- Job: keep grinding dust out of a robot base where a removable steel connector plate closes its rear window.
- Datum: centre of the plate.
- Plate: 220 x 200 mm, 5 mm thick, corners of 6 mm radius.
- Base: flat milled seat round a window of 188 x 168 mm with 10 mm corner radii.
- Eight M5 screws pull the plate on, at (±102, ±88), (±102, 0) and (0, ±92) mm. The widest gap between screws is 102 mm.
- Surroundings: abrasive dust and traces of oil and grease. The plate comes off for service.
- Needed: 1,500 a year.

The joint is flat, wide and screwed all round, so a full-face gasket does the job and neither metal part needs a groove. It fills the 16 mm land between window and plate edge. The screws pass through the middle of that land, and their 5.5 mm holes leave about 5 mm of rubber on each side.

NBR withstands the oil and grease. The sheet is 1.5 mm thick and meant to be screwed down to 1.3 mm, a squeeze of 13%. That leaves some rubber to follow the plate where it bows between screws 102 mm apart.

With one thickness and only through cuts, a steel-rule die makes outline, window and all eight holes in one stroke. A mould would add cost and no useful shape.

CAD program (CadQuery, mm):

```python
"""Panel gasket."""

import cadquery as cq

GASKET_T = 1.5
CLEAR = {3: 3.4, 4: 4.5, 5: 5.5, 6: 6.6, 8: 9, 10: 11, 12: 13.5, 16: 18}
PANEL_W = 220
PANEL_H = 200


def grid(us, vs):
    return [(u, v) for u in us for v in vs]


PANEL_SCREWS = grid((-102, 102), (-88, 0, 88)) + grid([0], (-92, 92))
PANEL_WINDOW = cq.Workplane("XY").rect(2 * 94, 2 * 84).extrude(GASKET_T).edges("|Z").fillet(10)

result = (
    cq.Workplane("XY")
    .rect(PANEL_W, PANEL_H)
    .extrude(GASKET_T)
    .edges("|Z")
    .fillet(6)
    .cut(PANEL_WINDOW)
    .cut(cq.Workplane("XY").pushPoints(PANEL_SCREWS).circle(CLEAR[5] / 2).extrude(GASKET_T))
)
```
